- Cradles a pool cleaner's inner body and closes the upper shell from below.
- Coordinates: u up the pipe, w square to it, x across; pipe axis at w = 30.
- Inner body: a square mouth, 64 wide and 59 high about the pipe's axis, up to u = 68.5; a barrel about 54 across up to u = 184, then a socket of 59.6 ending at u = 228. Side load at the socket's mouth: 315 N.
- Upper shell: seam at w = 63.5, wing tips of radius 24 about (±101, 220). Its screw points lie at (±82, 230.5), (±50, 104) and (±45, 217), meeting at w = 76. All screws are 3.5 mm tapping screws; the first pair here comes from above, all others from below.
- Float: two cross legs, 1.2 thick and 72 wide, stand on the barrel at u = 126 and 166 and need locating.
- Under the body at w = −7: a ballast arm with screws at (±19, 85) and (±19, 124), whose 22 × 46 slug lies across at u = 103 in an open pocket. Also a fin with an 8 mm root, u = 140 to 231, and snap hooks at u = 152 and 212.
- Sun and chlorine. 30,000 a year.

Everything here hangs on a stiff trough. It is 78 wide with 2.5 walls, and cross frames at u = 85, 124 and 168 saddle the barrel with 0.1 clearance. The socket's 315 N goes into a 4.4 end wall. Sideways only the lower half of its seat bears, 315 / (4.4 × 29.8) = 2.4 MPa, which is little for ASA, and a fourth frame at u = 205 shares it. The second and third frames also locate the float's legs.

The floor lies at w = −7. It shuts the ballast's pocket, and two short ribs enter the pocket to locate the arm. Four bosses inside take the arm's screws. Two ribs, 8.2 apart, fence the fin's root, and two small holes take its hooks.

Along each wing a 3 mm lip fits inside the upper shell's skirt. Slots drain the wings.

ASA stands the sun. All features point along w, so a two-plate injection mould does without slides.

The part in build123d (millimetres):

```python
"""Lower shell. X runs across, Y is u (up the pipe) and Z is w."""

from functools import cache
from math import cos, radians, sin, tan
from build123d import *

AXIS_W = 30  # height w of the pipe's axis
WALL, RIB_T = 2.5, 1.5
DRAFT, RIB_DRAFT = 1, 0.7
PLAY, FIT, LEAD = 0.3, 0.1, 0.5  # loose and close clearance a side, and lead-in chamfers
BOX_FROM = -30
BARREL_BORE, BEARING_U = 48.4, 140  # the inner body's barrel: its bore where it is narrowest, and the u of that place
SOCKET_D = 59.6
CORE_DRAFT = 0.55
WING_W = 95
SEAM_W = 63.5
WING_BLEND = 8
NOSE_U, NOSE_X, NOSE_ROUND, KINK_U = 12, 42, 14, 64
TIP_X, TIP_U, TIP_R, WING_SWEEP, TIP_WRAP = 101, 220, 24, 30, 126
SHOULDER_X, SHOULDER_U = 34, 228
SLOT_W, SLOT_ANGLE = 9, 28
SLOTS = [(67, 141.5, 89), (46, 141.5, 93), (46, 181.5, 40)]  # lower centre, and length between centres
CHANNEL_X, FLOOR_W, CHANNEL_ROUND = 39, -7, 9
CHANNEL_U0, CHANNEL_U1 = 52, 77  # its slanted lower end, at the seam and at the floor
END_WALL = 4.4  # takes the socket's side loads
SOCKET_CRADLE = 205  # a frame that shares them
CRADLES = (85, 124, 168)
CRADLE_TIP = 5
LIP_H = 3
WING_SCREW = (82, 230.5)
BACK_SCREW, SHOULDER_SCREW = (50, 104), (45, 217)  # the upper one ties the wing's root
BOSS_D, BOSS_W, PILOT_D, CLEAR_D = 7, 76, 2.8, 3.9  # the shells' towers meet at BOSS_W
LEG_T = 1.2
SLUG_D, SLUG_LENGTH, SLUG_U = 22, 46, 103
SPIGOT_H = 3.5
ARM_SCREW_X, ARM_BOSS_W = 19, 3  # its screws go in from outside, into bosses of the lower shell
BUMPER_HALF = 4
FENCE_U0, FENCE_U1, FENCE_H = 142, 218, 5  # its root stands between two ribs of the lower shell
HOOKS = ((152, -1), (212, 1))  # each with the way that its barb points
HOOK_HALF = 3
HOOK_T = 2.2
HOOK_BARB = 0.7
NOTCH_HALF = SOCKET_D / 2 + FIT  # the shells' end wall closes on the inner body's socket


def lean(depth, angle=DRAFT):
    return depth * tan(radians(angle))


def polar(r, angle):
    return r * cos(radians(angle)), r * sin(radians(angle))


def pair(x, y):
    return [(x, y), (-x, y)]


def both_sides(half):
    return [*half, *((-x, y) for x, y in reversed(half))]


def across(u):
    """A plane square to the pipe: x across, y along w, its normal down the pipe."""
    return Plane(origin=(0, u, 0), x_dir=(1, 0, 0), z_dir=(0, -1, 0))


def outline(points, plane=Plane.XY):
    """A polygon that faces along the plane's normal."""
    twice_area = sum(x0 * y1 - x1 * y0 for (x0, y0), (x1, y1) in zip(points, [*points[1:], points[0]]))
    with BuildSketch(plane) as sketch:
        with BuildLine():
            Polyline(*(points if twice_area > 0 else points[::-1]), close=True)
        make_face()
    return sketch.sketch


def half_section(points, start=0):
    """The section of a round piece, from radii and heights; start is the height of its own origin."""
    return outline([(r, z - start) for r, z in points], Plane.XZ)


def corners_near(sketch, points):
    return [sketch.vertices().sort_by_distance((*point, 0))[0] for point in points]


def post(d, root, tip, draft=RIB_DRAFT):
    """A drafted boss or core pin along Z, d across at its tip."""
    with BuildPart() as pin:
        revolve(half_section([(0, root), (d / 2 + lean(abs(tip - root), draft), root), (d / 2, tip), (0, tip)]), Axis.Z)
    return pin.part


def pilot(mouth, end):
    """The cored hole for a tapping screw, with its lead-in."""
    r, inward = PILOT_D / 2, 1 if end > mouth else -1
    with BuildPart() as pin:
        wall = [(r + LEAD, mouth), (r, mouth + inward * LEAD), (r - lean(abs(end - mouth), CORE_DRAFT), end)]
        revolve(half_section([(0, mouth), *wall, (0, end)]), Axis.Z)
    return pin.part


def rib(section, u, root, tip, t=RIB_T):
    """A cross rib at u, from a section drawn in x and w. It thins from w = root to t at w = tip."""
    half = t / 2 + lean(abs(tip - root), RIB_DRAFT)
    with BuildPart() as blade:
        extrude(across(u) * section, amount=half + 1, both=True)
        wedge = outline([(u - half, root), (u + half, root), (u + t / 2, tip), (u - t / 2, tip)], Plane.YZ)
        extrude(wedge, amount=TIP_X, both=True, mode=Mode.INTERSECT)
    return blade.part


def saddle(half, root, tip, r):
    """A plate with a seat of radius r about the pipe's axis."""
    with BuildSketch() as plate:
        add(outline(both_sides([(half, root), (half - lean(abs(tip - root)), tip)])))
        with Locations((0, AXIS_W)):
            Circle(r, mode=Mode.SUBTRACT)
    return plate.sketch


def barrel_bore(u):
    return BARREL_BORE / 2 + lean(abs(u - BEARING_U), CORE_DRAFT)


def barrel_r(u):
    return barrel_bore(u) + WALL


SCREWS_FROM_BACK = [*pair(*BACK_SCREW), *pair(*SHOULDER_SCREW)]
ARM_SCREWS = [*pair(ARM_SCREW_X, CRADLES[0]), *pair(ARM_SCREW_X, CRADLES[1])]


def wing_outline(inset=0):
    """Both wings and the nose, at the seam."""
    start, crest, end = (Vector(TIP_X, TIP_U) + Vector(*polar(TIP_R, angle)) for angle in (-WING_SWEEP, 90, TIP_WRAP))
    with BuildSketch() as wings:
        with BuildLine():
            Polyline((0, NOSE_U), (NOSE_X, NOSE_U), (NOSE_X, KINK_U), start)
            ThreePointArc(start, crest, end)
            Polyline(end, (SHOULDER_X, SHOULDER_U), (0, SHOULDER_U))
            mirror(about=Plane.YZ)
        make_face()
        fillet(corners_near(wings, pair(NOSE_X, NOSE_U)), NOSE_ROUND)
        fillet(corners_near(wings, [*pair(NOSE_X, KINK_U), *pair(end.X, end.Y), *pair(SHOULDER_X, SHOULDER_U)]), WING_BLEND)
        if inset:
            offset(amount=-inset)
    return wings.sketch


def wing_slots():
    with BuildSketch() as slots:
        for x, u, length in SLOTS:
            with Locations(Vector(x, u) + Vector(*polar(length / 2, 90 - SLOT_ANGLE))):
                SlotCenterToCenter(length, SLOT_W, rotation=90 - SLOT_ANGLE)
        mirror(about=Plane.YZ)
    return slots.sketch


@cache
def channel(inset=0):
    """The trough under the wings, which takes the inner body."""
    with BuildPart() as trough:
        with BuildSketch(Plane.XY.offset(SEAM_W)):
            with Locations((0, SHOULDER_U / 2 - inset)):
                Rectangle(2 * (CHANNEL_X - inset), SHOULDER_U)
        extrude(amount=SEAM_W - FLOOR_W - inset, dir=(0, 0, -1), taper=DRAFT)
        fillet([edge for edge in trough.edges() if edge.center().Z < SEAM_W - 1 and edge.center().Y > CHANNEL_U0], CHANNEL_ROUND - inset)
    return trough.part


def lower_end():
    """All that lies below the slanted end of the lower shell."""
    rate, low, high = (CHANNEL_U1 - CHANNEL_U0) / (SEAM_W - FLOOR_W), FLOOR_W - AXIS_W, WING_W
    edge = [(CHANNEL_U0 + (SEAM_W - w) * rate, w) for w in (low, high)]
    with BuildPart() as end:
        extrude(outline([*edge, (BOX_FROM, high), (BOX_FROM, low)], Plane.YZ), amount=2 * TIP_X, both=True)
    return end.part


def pipe_notch():
    with BuildPart() as notch:
        with BuildSketch(across(SHOULDER_U + 1)):
            with Locations((0, AXIS_W)):
                Circle(NOTCH_HALF)
            add(outline(both_sides([(NOTCH_HALF, AXIS_W), (NOTCH_HALF + lean(SEAM_W - AXIS_W), SEAM_W + 1)])))
        extrude(amount=END_WALL + WALL)
    return notch.part


back = Plane.XY.offset(SEAM_W - WALL)
with BuildPart() as cradles:
    top = SEAM_W - WALL
    for u, seat in (*((u, barrel_r(u) + FIT) for u in CRADLES), (SOCKET_CRADLE, NOTCH_HALF)):
        with BuildSketch(mode=Mode.PRIVATE) as frame:
            add(saddle(CHANNEL_X + 1, FLOOR_W, top, seat))
            add(outline(both_sides([(seat - LEAD, AXIS_W - 5), (CHANNEL_X - WALL - CRADLE_TIP, top + 1)])), mode=Mode.SUBTRACT)
        add(rib(frame.sketch, u, FLOOR_W, top + 1, LEG_T))
    add(channel(WALL / 2), mode=Mode.INTERSECT)
with BuildPart() as shell:
    extrude(back * wing_outline(), amount=WALL, dir=(0, 0, 1))
    extrude(back * wing_slots(), amount=WALL, dir=(0, 0, 1), mode=Mode.SUBTRACT)
    # a lip along each wing locates the upper shell's skirt, and stiffens the wing's root
    with BuildSketch(Plane.XY.offset(SEAM_W)):
        add(wing_outline(WALL + PLAY))
        add(wing_outline(WALL + PLAY + RIB_T), mode=Mode.SUBTRACT)
        Rectangle(2 * (NOSE_X + 1), TIP_U, mode=Mode.SUBTRACT)
        Rectangle(2 * (SHOULDER_X - 2), 3 * TIP_U, mode=Mode.SUBTRACT)
        with Locations(*pair(*WING_SCREW)):
            Rectangle(2 * BOSS_D, 3 * BOSS_D, mode=Mode.SUBTRACT)
    extrude(amount=LIP_H)
    # the trough: four frames stiffen it; three carry the barrel, and the fourth and the end wall hold the socket
    add(channel())
    add([channel(WALL).moved(Pos(0, WALL - END_WALL)), lower_end(), pipe_notch()], mode=Mode.SUBTRACT)
    add(cradles.part)
    with Locations(*pair(*WING_SCREW), *SCREWS_FROM_BACK):
        add(post(BOSS_D, SEAM_W - 1, BOSS_W))
    with Locations(*pair(*WING_SCREW)):
        add(pilot(BOSS_W, SEAM_W), mode=Mode.SUBTRACT)
    with Locations(*SCREWS_FROM_BACK):
        add(post(CLEAR_D, BOSS_W, SEAM_W - WALL), mode=Mode.SUBTRACT)
    # bosses for the ballast arm's screws, and two ribs that locate it in the mouth of its pocket
    with Locations(*ARM_SCREWS):
        add(post(BOSS_D, FLOOR_W + 1, ARM_BOSS_W))
        add(pilot(FLOOR_W, ARM_BOSS_W), mode=Mode.SUBTRACT)
    with BuildSketch(Plane.XY.offset(FLOOR_W)):
        with Locations((0, SLUG_U)):
            with GridLocations(0, SLUG_D - LEG_T - LEAD, 1, 2):
                Rectangle(SLUG_LENGTH + 2 * LEAD, LEG_T + LEAD)
    extrude(amount=SPIGOT_H, dir=(0, 0, -1), taper=3)
    # a fence for the bumper fin's root, and holes for its hooks
    with BuildSketch(Plane.XY.offset(FLOOR_W)):
        with Locations(*pair(BUMPER_HALF + FIT + 1, (FENCE_U0 + FENCE_U1) / 2)):
            Rectangle(2, FENCE_U1 - FENCE_U0)
    extrude(amount=FENCE_H, dir=(0, 0, -1), taper=2)
    with BuildSketch(Plane.XY.offset(FLOOR_W)):
        with Locations(*((0, u - way * (HOOK_BARB / 2 + 2 * FIT)) for u, way in HOOKS)):
            Rectangle(2 * (HOOK_HALF + 2 * FIT), HOOK_T + HOOK_BARB + 2 * PLAY)
    extrude(amount=WALL, mode=Mode.SUBTRACT)

result = shell.part
```
